The back end of a 28 mm stepper motor needs one body that holds the rear bearing, houses the encoder and lets two 6.2 mm leads out toward the front, above the motor. Datum: motor axis and the stator's rear face, rearward positive. The stator has a 23.98 mm spigot 1 mm long, and windings 2.3 proud. A pin strip, 8 x 2 mm, rises from them 9.9 above the axis.

The 13 mm bearing lies from 4 to 8. The encoder board's underside belongs at 10, held by two M2 screws 5.2 above the axis and 8.9 to either side of it; a socket under the board reaches down to 6.5. The encoder's 16 mm disc ends at 16.8, and plugs on the board reach 19. Four M2.5 screws on a 23 mm square pass through from a cap at the back and hold the motor together. The motor's top is 14 above the axis; the body may rise to 35. Leads get tugged, and dust must stay out. The encoder lead's shield is earthed to this body where the lead is clamped. 2,000 a year.

Bearing cap, encoder room and lead outlet in one body would be mostly chips if milled, and 2,000 a year can carry a die. I cast it in A380 and paint it on the outside only: the floor under the lead clamp stays bare, so that the shield is earthed there.

Everything cast is drawn along the motor's axis, so the die needs no slides; the clamp screw's hole, which runs across it, is drilled. One half forms the outside with 1° of draft, the other the room with 2°. Walls are about 2 mm, but only 1.2 above and below the nose's opening.

The body is 23.4 mm long, which leaves room over the plugs for the wires to bend. A nose reaches 12.7 mm forward, 1.6 above the motor, with an opening of 19.6 x 8.4 mm for both leads and a rubber seal. A channel behind it has room for a clamp, screwed from under the nose. The top is 28.8 above the axis.

The 24 mm stator seat and 13 mm bearing seat are machined in one set-up with the joint face, to keep the rotor centred. Two shelves carry the board at 10, and a slot passes the pin strip.

The model, in build123d:

```python
"""Hood."""

from math import asin, atan2, cos, degrees, dist, radians, sin, sqrt, tan
from build123d import *

UP = (Align.CENTER, Align.CENTER, Align.MIN)
CUT = Mode.SUBTRACT
EDGE = 0.3  # broken edges and lead-ins


def polar(r, angle, about=(0, 0)):
    return about[0] + r * cos(radians(angle)), about[1] + r * sin(radians(angle))


def square(side, about=(0, 0)):
    return [(about[0] + i * side / 2, about[1] + j * side / 2) for i, j in ((1, 1), (-1, 1), (-1, -1), (1, -1))]


def runs(wheels):
    """A belt round wheels (centre, radius), taken anticlockwise; a negative radius bears on its back.
    For each wheel: the angle at which the belt meets it, the angle that it wraps, and the free span after it."""
    pairs = list(zip(wheels, wheels[1:] + wheels[:1]))
    leaves = [degrees(atan2(b[1] - a[1], b[0] - a[0]) - asin((rb - ra) / dist(a, b))) - 90 for (a, ra), (b, rb) in pairs]
    return [(leaves[k - 1], (leaves[k] - leaves[k - 1]) % (360 if ra > 0 else -360), sqrt(dist(a, b) ** 2 - (rb - ra) ** 2)) for k, ((a, ra), (b, rb)) in enumerate(pairs)]


MOTOR_BEARING = (5, 13, 4)
SUNK_HEAD_D = 5.6
SUNK_HOLE_D = 2.7
MOTOR_BEVEL = 2
TIE_HOLE_D = 2.7
TIE_HOLES = square(23)
CAP_HOLE_D = 9
COIL_ROOM_D = 24
COIL_ROOM_L = 4
HOOD_L, HOOD_W, HOOD_SIDE, HOOD_CROWN = 23.4, 28.6, 27.8, 28.8
NOSE_L, NOSE_BOW, NOSE_UNDER, NOSE_R = 12.7, 2.3, 15.6, 1.5
SCOOP_W, SCOOP_R, SCOOP_FLOOR, SCOOP_END, SCOOP_RISE = 15, 40, 26.7, 1, 2.5
DRAFT, CORE_DRAFT, WALL, ROOT_R = 1, 2, 2, 0.5
TIE_BOSS_D, ROOM_TOP = 6.2, 26.3
BOARD_Z, FLOOR_Z, LOFT_Y, BEARING_BOSS = 10, 6, 14.3, (16, 9)
WIRE_SLOT = (9.6, 3, 9.9)  # for the pin strip: length, width, height above the axis
INSERT_W = 19.6
INSERT_H = 8.4
INSERT_BACK = -7.2
LEADS = [(5.5, 21.3), (-5.5, 21.3)]  # encoder, motor
CHANNEL_W, CHANNEL_FLOOR, CHANNEL_TOP = 21.4, 17.7, 25.5  # behind the insert, at its mouth
CLAMP_Z = -3.3
CLAMP_AT = Location((0, CHANNEL_FLOOR + (WALL - CLAMP_Z) * tan(radians(CORE_DRAFT)), CLAMP_Z), (CORE_DRAFT, 0, 0))  # on the channel's drafted floor
CLAMP_WALL, CLAMP_SUNK = 2.2, 0.2  # the nose's wall under the clamp, and how far the screw's head lies in it
BOARD_SCREWS, BOARD_M, SHELF_R, SHELF_SPAN = [(8.9, 5.2), (-8.9, 5.2)], 2, 2.7, (1.5, 17.2)  # the screws' heads lie outside the code disc


def lead_in(d, size=EDGE):
    """The chamfer at the mouth of a hole that runs from the origin toward +z."""
    return Solid.make_cone(d / 2 + size, d / 2 - 0.1, size + 0.1)


def wrap(wheels, wider=0):
    """The outline round circles (centre, radius), as a belt takes it."""
    arcs = [[polar(r + wider, meet + wrapped * k / 2, at) for k in range(3)] for (at, r), (meet, wrapped, _) in zip(wheels, runs(wheels))]
    with BuildSketch() as outline:
        with BuildLine():
            for k, arc in enumerate(arcs):
                Line(arcs[k - 1][-1], arc[0])
                ThreePointArc(arc)
        make_face()
    return outline.sketch


def hood_outline(inset=0):
    """Seen from the back: bevelled below like the motor, crowned above."""
    half, side = HOOD_W / 2 - inset, HOOD_SIDE - inset
    with BuildSketch() as outline:
        with BuildLine():
            Polyline((-half, side), (-half, MOTOR_BEVEL - half), (MOTOR_BEVEL - half, -half), (half - MOTOR_BEVEL, -half), (half, MOTOR_BEVEL - half), (half, side))
            ThreePointArc((half, side), (0, HOOD_CROWN - inset), (-half, side))
        make_face()
    return outline.sketch


def room_outline(inset=0):
    """The hood's mouth, between the bosses of the tie screws."""
    half = HOOD_W / 2 - WALL - inset
    with BuildSketch() as outline:
        with Locations((0, -half)):
            Rectangle(2 * half, half + ROOM_TOP - inset, align=(Align.CENTER, Align.MIN))
        with Locations(TIE_HOLES):
            Circle(TIE_BOSS_D / 2 + inset, mode=CUT)
        fillet(outline.vertices(), 1.2)
    return outline.sketch


def lead_opening(wider=0):
    with BuildSketch() as opening:
        with Locations((0, LEADS[0][1])):
            RectangleRounded(INSERT_W + 2 * wider, INSERT_H, 1)
    return opening.sketch


def nose_plan():
    """All that lies behind the bowed front of the hood, seen from above."""
    half = HOOD_W / 2 - (HOOD_L + NOSE_L - NOSE_BOW) * tan(radians(DRAFT))
    flare = (HOOD_L + NOSE_L) * tan(radians(DRAFT + 1))
    with BuildSketch(Plane.XZ) as plan:
        with BuildLine():
            ThreePointArc((-half, NOSE_BOW - NOSE_L), (0, -NOSE_L), (half, NOSE_BOW - NOSE_L))
            Polyline((half, NOSE_BOW - NOSE_L), (half + flare, HOOD_L), (-half - flare, HOOD_L), (-half, NOSE_BOW - NOSE_L))
        make_face()
        fillet(plan.vertices().group_by(Axis.Y)[0], NOSE_R)
    return plan.sketch


def scoop():
    """The shallow, round-ended hollow in the hood's top."""
    with BuildPart() as hollow:
        with Locations(Location((0, SCOOP_FLOOR + SCOOP_R, -NOSE_L), (-SCOOP_RISE, 0, 0))):
            Cylinder(SCOOP_R, 2 * HOOD_L)
        extrude(Plane.XZ * wrap([((0, -2 * NOSE_L), SCOOP_W / 2 + 0.8), ((0, SCOOP_END), SCOOP_W / 2)]), 2 * HOOD_CROWN, both=True, mode=Mode.INTERSECT)
    return hollow.part


def hood_skin():
    """The outside, which the fixed half of the die forms."""
    slope = tan(radians(DRAFT))
    with BuildPart() as skin:
        extrude(Pos(Z=HOOD_L) * hood_outline(), HOOD_L + NOSE_L + 1, dir=(0, 0, -1), taper=DRAFT)
        extrude(nose_plan(), 2 * HOOD_CROWN, both=True, mode=Mode.INTERSECT)
        with BuildSketch(Plane.YZ):
            Polygon((-HOOD_W, 0), (-HOOD_W, -2 * NOSE_L), (NOSE_UNDER + 3 * NOSE_L * slope, -2 * NOSE_L), (NOSE_UNDER, 0), align=None)
        extrude(amount=HOOD_W, both=True, mode=CUT)
        add(scoop(), mode=CUT)
        extrude(Pos(Z=-NOSE_L) * lead_opening(), NOSE_L + INSERT_BACK, dir=(0, 0, 1), taper=CORE_DRAFT, mode=CUT)
    return skin.part


def hood_room():
    """The inside, which the moving half of the die forms."""
    with BuildPart() as room:
        extrude(Pos(Z=HOOD_L) * room_outline(), HOOD_L - WALL, dir=(0, 0, -1), taper=CORE_DRAFT)
        with BuildSketch():
            with Locations((0, LOFT_Y + 0.3)):
                Rectangle(2 * HOOD_W, 2 * HOOD_W, align=(Align.CENTER, Align.MAX))
        extrude(amount=FLOOR_Z, taper=3, mode=CUT)
        with BuildSketch(Plane.XY.offset(WALL)):
            Circle(BEARING_BOSS[0] / 2 + 0.4)
        extrude(amount=BEARING_BOSS[1] - WALL, taper=3, mode=CUT)
        with BuildSketch(Plane.XY.offset(WALL - 1)):  # a shelf at each side carries the board
            with Locations([(x * (1 + 5 / abs(x)), SHELF_SPAN[0]) for x, _ in BOARD_SCREWS]):
                RectangleRounded(10 + 2 * SHELF_R, SHELF_SPAN[1] - SHELF_SPAN[0], SHELF_R, align=(Align.CENTER, Align.MIN))
        extrude(amount=BOARD_Z - WALL + 1, taper=3, mode=CUT)
        fillet(room.edges().filter_by(Plane.XY).filter_by_position(Axis.Z, FLOOR_Z - 0.01, FLOOR_Z + 0.01), ROOT_R)
        with BuildSketch(Plane.XY.offset(WALL)):
            with Locations((0, CHANNEL_FLOOR)):
                RectangleRounded(CHANNEL_W, CHANNEL_TOP - CHANNEL_FLOOR, 1, align=(Align.CENTER, Align.MIN))
        extrude(amount=INSERT_BACK - WALL, taper=CORE_DRAFT)
    return room.part


HOOD_BORES = [(COIL_ROOM_D, COIL_ROOM_L), (MOTOR_BEARING[1], COIL_ROOM_L + MOTOR_BEARING[2])]  # diameter, depth
CLAMP_SCREW = CLAMP_AT * Location((0, -CLAMP_WALL, 0), (-90, 0, 0))  # under the nose, with z pointing up into it

with BuildPart() as hood:
    add(hood_skin())
    add(hood_room(), mode=CUT)
    for d, depth in [*HOOD_BORES, (CAP_HOLE_D, BEARING_BOSS[1])]:
        Cylinder(d / 2, depth, align=UP, mode=CUT)
    add([lead_in(COIL_ROOM_D), Pos(Z=COIL_ROOM_L) * lead_in(MOTOR_BEARING[1])], mode=CUT)
    with Locations(CLAMP_SCREW):
        Cylinder(SUNK_HOLE_D / 2, CLAMP_WALL + 1, align=UP, mode=CUT)
        add(Pos(Z=-CLAMP_SUNK) * lead_in(SUNK_HOLE_D, (SUNK_HEAD_D - SUNK_HOLE_D) / 2 + 2 * CLAMP_SUNK), mode=CUT)
    with BuildSketch():
        with Locations((0, WIRE_SLOT[2])):
            SlotOverall(*WIRE_SLOT[:2])
    extrude(amount=BEARING_BOSS[1], mode=CUT)
    with Locations(TIE_HOLES):
        Cylinder(TIE_HOLE_D / 2, HOOD_L, align=UP, mode=CUT)
    with Locations(BOARD_SCREWS):
        Cylinder(BOARD_M / 2, BOARD_Z, align=UP, mode=CUT)

result = hood.part
```
